Design the plate that carries a six-axis robot arm on top of a welded steel column. Datum: the arm's axis and the plate's top face, x across the column's short side.

Below lie two 60 mm wide rails, centred at x = ±95.5 and 676 mm long, and four 60 mm posts whose outer faces are at x = ±125.5 and y = ±398. All are tube with 3 mm walls and 5 mm corners. The arm's 190 mm foot has four M8 screws on a 170 mm circle at 45 degrees, reaching 15 mm below the top face, and two 8 mm pin holes at y = ±85. Its 9 mm cable comes up the middle with a plug 26 mm across. A sheet lid screws down with M6 at x = ±98.5, y = ±371. An earth lug for M6 goes underneath at y = -120.

The arm's peak moment is 330 N m. Sixty a year.

The foot must not rock, and its screws need thread, so I use 20 mm mild steel. The M8 screws get 15 mm of engagement without nuts, which would foul the rails below. If a strip as wide as the foot, less the cable hole, took all 330 N m, the stress would be 330,000 / (150 x 20² / 6) = 33 MPa.

The blank is 245 x 790 mm. That leaves 3 mm of each rail showing along the long sides. It is no flat ledge but part of the tube's 5 mm corner, 0.4 mm below the plate's edge and falling away from there, and the fillet welds fill that notch. At the posts those 3 mm are the tube's whole wall, with nothing under the plate's edge, so the welds keep to the rails. A 40 mm hole lets the cable's plug through.

The outline and cable hole are laser cut. The M8 threads, the M6 threads for lid and earth, and the two reamed pin holes wait until the frame is welded, since heat would pull them out of place. It also warps the top face, and thickness alone wouldn't keep the foot from rocking on that, so a 200 mm circle under the foot is milled flat within 0.1 mm before the holes are made. The pin holes are blind, 12.5 mm deep, and 0.02 mm under size so that the pins stay in.

CAD program (CadQuery, mm):

```python
"""Arm plate. Its underside lies on z = 0, its top face on z = 20."""

import cadquery as cq

WIDTH = 800
PEDESTAL = 255  # its depth
SHEET = 2
ARM_PLATE = 20
SIDE = WIDTH / 2
FRAME_Y = SIDE - SHEET
LID_SCREW_IN = 29
CABLE_HOLE = 40  # through the arm plate
FRAME_EARTH_Y = -120
PRESS = 0.02
FOOT_CIRCLE = 170
FOOT_PIN = 8
M6 = (5, 6, 12, 14)  # core diameter, thread diameter, thread depth, core depth

x, y = PEDESTAL / 2 - SHEET - 3, FRAME_Y - 3

# a reamed blind hole with its drill point
r, depth = (FOOT_PIN - PRESS) / 2, 12.5
pin_hole = (
    cq.Workplane("XZ", origin=(0, 0, ARM_PLATE))
    .polyline([(0, 0), (r, 0), (r, -depth), (0, -depth - 0.6 * r)])
    .close()
    .revolve(360, (0, 0), (0, 1))
)

# the arm's foot: four M8 and two 8 mm pins on 170
result = (
    cq.Workplane("XY")
    .rect(2 * x, 2 * y)
    .extrude(ARM_PLATE)
    .edges("|Z")
    .fillet(6)
    .faces(">Z")
    .workplane(origin=(0, 0, 0))
    .hole(CABLE_HOLE)
    .faces(">Z")
    .workplane(origin=(0, 0, 0))
    .polarArray(FOOT_CIRCLE / 2, 45, 360, 4)
    .hole(8)
    .cut(pin_hole.translate((0, FOOT_CIRCLE / 2, 0)))
    .cut(pin_hole.translate((0, -FOOT_CIRCLE / 2, 0)))
    .faces(">Z")
    .workplane(origin=(0, 0, 0))
    .rarray(PEDESTAL - 2 * LID_SCREW_IN, WIDTH - 2 * LID_SCREW_IN, 2, 2)
    .cboreHole(*M6)
    .faces("<Z")
    .workplane(origin=(0, FRAME_EARTH_Y, 0))
    .cboreHole(*M6)
)
```
